This part joins a prosthetic knee's linkage to the shin tube. Datum: centre of the tube's entry, x forward, z up.

- Tube: 30 mm outside, enters 30 mm; must be held firmly and released with a key.
- Spring housing: enters through the tube space, seats at z = 30 and has an M20 × 1 thread up to z = 41.
- Front axle: 10 mm, at (13, 54.5), in two bushes 12 mm outside and 8 mm long. It carries links outside the part; their thrust washers leave 40.2 mm between them.
- Rear axle: 8 mm × 37, slip fit at (-16, 57.5), held by an M4 set screw 15.5 mm from mid-width.
- The rear axle carries a central link, 21.8 mm wide over the bushes in its foot. Its nose reaches 20.6 mm from the axle and dips to z = 45.8 over the tube's axis.
- Loads: 9 kN at the front axle, 11 kN at the rear.
- Sweat and rain; low mass; 800 a year.

Two pivots, a tube and a thread must line up, so I make them in one piece of 7075-T6: turned for the bores and cone, then milled. Both pivots are bored from one side.

The part is 40 mm wide, which leaves 0.2 mm of play between the washers. A 22 mm slot takes the 21.8 mm foot and leaves two 9 mm cheeks. In front, the slot opens into a 32 mm well with its floor at 41.5, so the nose clears it by 4 mm and the housing's thread ends just below.

The front boss has a radius of 12.5 mm, with 6.5 mm of wall ahead of the bush. Behind the rear axle the wall is only 2.1 mm. At 11 kN the axle bears on the cheeks with about 95 MPa.

The tube sits in a 37 mm barrel with 3.5 mm walls. A 1.5 mm slit at the rear and two M4 screws through a 16 mm lug close it. Anodising protects the surface.

The part in build123d (millimetres):

```python
"""Lower body."""

import math
from build123d import *

B = (13, 76.5)  # lower front pivot
D = (-16, 79.5)  # lower rear pivot
MOUTH = 22  # B and D are measured from this far below the tube's entry, which is the part's origin
WIDTH = 40  # over the cheeks
SLOT_W = 22  # between the cheeks
EDGE = 0.5
LEAD_IN = 0.3


def rel(point, origin):
    return (point[0] - origin[0], point[1] - origin[1])


def polar(radius, degrees, origin=(0, 0)):
    return (origin[0] + radius * math.cos(math.radians(degrees)), origin[1] + radius * math.sin(math.radians(degrees)))


def heading(start, end):
    return math.degrees(math.atan2(end[1] - start[1], end[0] - start[0]))


FRONT_BUSH_D = 12
REAR_AXLE_D = 8
DIMPLE_Y = 15.5
SET_HOLE_L = 17
SET_ANGLE_D = 70
TUBE_D, TUBE_DEPTH = 30, 30  # 30 mm modular shin tube, bore H8
BARREL_D, NECK_D, NECK_Z, CONE_Z, CONE_BLEND = 37, 36.5, 23.2, 33, 2
HEAD_BLANK_D = 65
BODY_B, BODY_D = rel(B, (0, MOUTH)), rel(D, (0, MOUTH))
BOSS_R, FLANK_R, BODY_ROUND = 12.5, 5.5, 2
BODY_TOP = BODY_B[1] + BOSS_R
BODY_SIDE = [(32, -2, 0), (32, 28.5, 0), (24, 34, -FLANK_R), (26.3, 42.2, -FLANK_R), (*BODY_B, BOSS_R), (-3, 47, 20), (-15, 58.5, 7.5),
             (-27, 42, -12), (-32, 28.5, 0), (-32, -2, 0)]  # circles (x, z, radius)
WELL_D, WELL_Z = 32, 41.5  # floor
LUG_R, LUG_W, LUG_BLEND, LUG_FOOT, LUG_ROUND, LUG_SLOPE = 25.2, 16, 3.5, 6, 5, 33
CLAMP_X, CLAMP_Z, CLAMP_SEAT_D = -20.5, (5.5, 15), 7.5
SLIT_W, SAW_D, SAW_X, SAW_Z = 1.5, 40, -33.5, 18
M4_D = 4
M4_CLEAR = 4.5
HOUSING_THREAD = 20
UP = (Align.CENTER, Align.CENTER, Align.MIN)


def rounded(corners):
    """A face from corners (x, y, radius)."""
    with BuildSketch() as sketch:
        with BuildLine():
            FilletPolyline([c[:2] for c in corners], radius=[c[2] for c in corners], close=True)
        make_face()
    return sketch.face()


def belt(circles):
    """A face whose outline runs anticlockwise round circles (x, y, radius): a negative radius is hollow, 0 a sharp corner."""
    pairs = list(zip(circles, circles[1:] + circles[:1]))
    ways = [heading(a, b) - math.degrees(math.asin(round((b[2] - a[2]) / math.dist(a[:2], b[:2]), 12))) for a, b in pairs]
    with BuildSketch() as sketch:
        with BuildLine():
            for (a, b), come, go in zip(pairs, ways[-1:] + ways, ways):
                if a[2]:
                    turn = (go - come) % 360 if a[2] > 0 else -((come - go) % 360)
                    ThreePointArc([polar(a[2], come + turn * part - 90, a) for part in (0, 0.5, 1)])
                leave, reach = polar(a[2], go - 90, a), polar(b[2], go - 90, b)
                if math.dist(leave, reach) > 1e-4:
                    Line(leave, reach)
        make_face()
    return sketch.face()


def radial(origin, angle, out=0, y=0):
    """A frame so far out from a point (x, z), with its z pointing on outward."""
    x, z = polar(out, angle, origin)
    return Location((x, y, z), (0, 90 - angle, 0))


def side(y):
    """Sketch plane (x, z) at y; it faces -y."""
    return Plane.XZ.offset(-y)


def end_edges(part, axis):
    faces = part.faces().filter_by(axis).sort_by(axis)
    return faces[0].edges() + faces[-1].edges()


def cross_bore(at, diameter, width, lead=LEAD_IN):
    """A bore along y with a lead-in at both mouths."""
    r, half = diameter / 2, width / 2
    with BuildPart() as bore:
        with BuildSketch():
            Polygon((0, -half), (r + lead, -half), (r, lead - half), (r, half - lead), (r + lead, half), (0, half), align=None)
        revolve(axis=Axis.Y)
    return Pos(at[0], 0, at[1]) * bore.part


def turned(profile):
    """A solid of revolution about z from points (radius, z)."""
    with BuildPart() as part:
        with BuildSketch(Plane.XZ):
            Polygon(*profile, align=None)
        revolve(axis=Axis.Z)
    return part.part


def set_screw_hole(pivot, angle):
    return radial(pivot, angle, y=DIMPLE_Y) * turned([(0, 0), (M4_D / 2, 0), (M4_D / 2, SET_HOLE_L), (0, SET_HOLE_L)])


def body_blank():
    """Half section of the turned body: collar for the lug, neck, cone and head."""
    neck, head = NECK_D / 2, HEAD_BLANK_D / 2
    return [(0, 0, 0), (LUG_R, 0, LUG_FOOT), (LUG_R, NECK_Z - (LUG_R - neck) * math.tan(math.radians(LUG_SLOPE)), LUG_ROUND), (neck, NECK_Z, 0), (neck, CONE_Z, CONE_BLEND),
            (head, CONE_Z + head - neck, 0), (head, BODY_TOP + 1, 0), (0, BODY_TOP + 1, 0)]


def clamp_plan():
    with BuildSketch() as plan:
        Circle(BARREL_D / 2)
        Rectangle(LUG_R + 3, LUG_W, align=(Align.MAX, Align.CENTER))
        fillet(plan.vertices().filter_by_position(Axis.X, -BARREL_D / 2, -1), LUG_BLEND)
    return plan.face()


with BuildPart() as head:
    with BuildSketch(Plane.XZ):
        add(belt(BODY_SIDE))
    extrude(amount=WIDTH / 2, both=True)
    fillet(end_edges(head, Axis.Y), BODY_ROUND)
with BuildPart() as barrel:
    with BuildSketch():
        add(clamp_plan())
    extrude(amount=CONE_Z)
    chamfer(barrel.faces().sort_by(Axis.Z)[0].edges(), EDGE)
with BuildPart() as waste:
    Cylinder(LUG_R + 5, NECK_Z, align=UP)
    add(barrel.part, mode=Mode.SUBTRACT)
with BuildPart() as body:
    with BuildSketch(Plane.XZ):
        add(rounded(body_blank()))
    revolve(axis=Axis.Z)
    add(head.part, mode=Mode.INTERSECT)
    # barrel and lug
    add(waste.part, mode=Mode.SUBTRACT)
    # tube bore and the housing's thread
    with Locations(Plane.XY.rotated((180, 0, 0))):
        CounterSinkHole(TUBE_D / 2, TUBE_D / 2 + 2 * EDGE, TUBE_DEPTH, 90)
    with Locations(Plane.XY.offset(TUBE_DEPTH).rotated((180, 0, 0))):
        CounterSinkHole(HOUSING_THREAD / 2, HOUSING_THREAD / 2 + LEAD_IN, WELL_Z - TUBE_DEPTH, 90)
    # well for the central link's nose, open to the rear between the cheeks
    with BuildSketch(Plane.XY.offset(WELL_Z)):
        Circle(WELL_D / 2)
        Rectangle(HEAD_BLANK_D / 2, SLOT_W, align=(Align.MAX, Align.CENTER))
    extrude(amount=BODY_TOP - WELL_Z + 1, mode=Mode.SUBTRACT)
    # pivots
    add(cross_bore(BODY_B, FRONT_BUSH_D, WIDTH), mode=Mode.SUBTRACT)
    add(cross_bore(BODY_D, REAR_AXLE_D, WIDTH), mode=Mode.SUBTRACT)
    add(set_screw_hole(BODY_D, SET_ANGLE_D), mode=Mode.SUBTRACT)
    # clamp: seats, clearance holes, threads and the slit
    for diameter, start, end in ((CLAMP_SEAT_D, -WIDTH / 2, -LUG_W / 2), (M4_CLEAR, -LUG_W / 2, 0), (M4_D, 0, WIDTH / 2)):
        with BuildSketch(side(end)):
            with Locations([(CLAMP_X, z) for z in CLAMP_Z]):
                Circle(diameter / 2)
        extrude(amount=end - start, mode=Mode.SUBTRACT)
    with BuildSketch(Plane.XZ):
        with Locations((SAW_X, 0)):
            SlotCenterToCenter(2 * SAW_Z, SAW_D, rotation=90)
    extrude(amount=SLIT_W / 2, both=True, mode=Mode.SUBTRACT)

result = body.part
```
